- Hangs a temperature controller beside the left column of a soldering robot; one a machine, 300 a year.
- Datum: middle of the case's lower rear edge; x right, y to the rear, z up.
- Case: 97 wide, 141 deep, 265 high, 3 kg. Its back has M4 threads at x -32 and 24, z 86 and 144.
- Column: x 52 to 81, y -90 to 0, with 3.5 mm corners on its right side. Its right face has vertical slots with M4 nuts at y -75 and -15; use z 86 and 144.
- Keep the case's back clear for plugs below z 40 and above z 234, and for screw heads, 5.7 across, at x 4, z 164 and 207.
- The machine shakes as its axes start and stop.

The slots are in the column's far side, so the bracket goes round its rear corner: an L of 3 mm S235, laser-cut, folded once and powder coated. One leg covers the column's full 90 mm depth; the other runs 127 mm behind column and case. The inside bend is 3 mm and clears the column's 3.5 mm corner.

It is 77 mm high, from z 76 to 153. That leaves about 8 mm to the screw head above and keeps clear of the plugs.

The case's weight acts about 70 mm in front of the rear leg and twists it with 30 N x 70 mm = 2.1 N m. In a strip of 77 x 3 mm that gives 9 MPa. Over the 57 mm from the nearest case screws to the column's right face, where the bracket is bolted, it turns 0.002 rad, or 0.3 mm at the case's front. All eight holes are 4.5 mm, and the slots give the height adjustment.

The model, in build123d:

```python
"""Controller bracket."""

import math
from build123d import *

CLEAR = {3: 3.4, 4: 4.5, 5: 5.5, 6: 6.6}
BASE_X = 272
COLUMN_D = 90
COLUMN_Y = 281
COLUMN_SLOT_Y = 30
BEAM_REAR = COLUMN_Y + COLUMN_D / 2
CASE_AT = (-353, BEAM_REAR, 215)
HANGER_T, HANGER_Z, HANGER_END, HANGER_SCREW_X, HANGER_SCREW_Z = 3, (76, 153), -43, (-32, 24), (86, 144)
X, Y, Z = Vector(1, 0, 0), Vector(0, 1, 0), Vector(0, 0, 1)
ADD, CUT = Mode.ADD, Mode.SUBTRACT


def seat(at, way):
    """A place whose z axis points along way."""
    return Plane(origin=at, z_dir=way).location


def outline(corners):
    """A face within corners (x, y) or (x, y, radius)."""
    spots, edges, ends = [Vector(c[0], c[1]) for c in corners], [], []
    for k, (corner, here) in enumerate(zip(corners, spots)):
        back, on = (spots[k - 1] - here).normalized(), (spots[(k + 1) % len(spots)] - here).normalized()
        radius, half = (corner[2] if len(corner) > 2 else 0), math.radians(back.get_angle(on)) / 2
        ends.append((here + back * radius / math.tan(half), here + on * radius / math.tan(half)))
        if radius:
            edges.append(Edge.make_three_point_arc(ends[-1][0], here + (back + on).normalized() * radius * (1 / math.sin(half) - 1), ends[-1][1]))
    edges += [Edge.make_line(a[1], b[0]) for a, b in zip(ends, ends[1:] + ends[:1]) if (a[1] - b[0]).length > 1e-6]
    return Face(Wire.combine(edges)[0])


def folded(line, t):
    """The corners of a sheet's section: the sheet lies left of line, whose bends have an inside radius of t or their third number."""
    spots, near, far = [Vector(c[0], c[1]) for c in line], [], []
    ways = [(b - a).normalized() for a, b in zip(spots, spots[1:])]
    for corner, here, a, b in zip(line, spots, ways[:1] + ways, ways + ways[-1:]):
        across, turn = here + Z.cross(a + b) * t / (1 + a.dot(b)), a.cross(b).Z
        inside = corner[2] if len(corner) > 2 else t
        radii = (0, 0) if abs(turn) < 1e-6 else (inside + t, inside) if turn > 0 else (inside, inside + t)
        near.append((here.X, here.Y, radii[0]))
        far.append((across.X, across.Y, radii[1]))
    return near + far[::-1]


def prism(corners, axis, span, mode=ADD):
    """Extrudes an outline over span along "x" (corners are y, z), "y" (x, z) or "z" (x, y)."""
    plane, way = {"x": (Plane.YZ, X), "y": (Plane.XZ, Y), "z": (Plane.XY, Z)}[axis]
    extrude(Pos(way * span[0]) * plane.location * outline(corners), amount=abs(span[1] - span[0]), dir=way * (span[1] - span[0]), mode=mode)


def holes(spots, way, d, depth):
    """Holes from spots on a face that looks along way. At a screw's own diameter they are tapped."""
    with Locations([seat(at, way) for at in spots]):
        Cylinder(d / 2, depth, align=(Align.CENTER, Align.CENTER, Align.MAX), mode=CUT)


HANGER_SCREWS = [(x, z) for x in HANGER_SCREW_X for z in HANGER_SCREW_Z]
HANGER_X = -BASE_X - CASE_AT[0]  # the column's inner face
HANGER_BOLTS = [(COLUMN_Y - BEAM_REAR + y, z) for y in (-COLUMN_SLOT_Y, COLUMN_SLOT_Y) for z in HANGER_SCREW_Z]

t = HANGER_T
with BuildPart() as bracket:
    prism(folded([(HANGER_X + t, -COLUMN_D), (HANGER_X + t, t), (HANGER_END, t)], t), "z", HANGER_Z)
    holes([(x, t, z) for x, z in HANGER_SCREWS], Y, CLEAR[4], t)
    holes([(HANGER_X + t, *at) for at in HANGER_BOLTS], X, CLEAR[4], t)

result = bracket.part
```
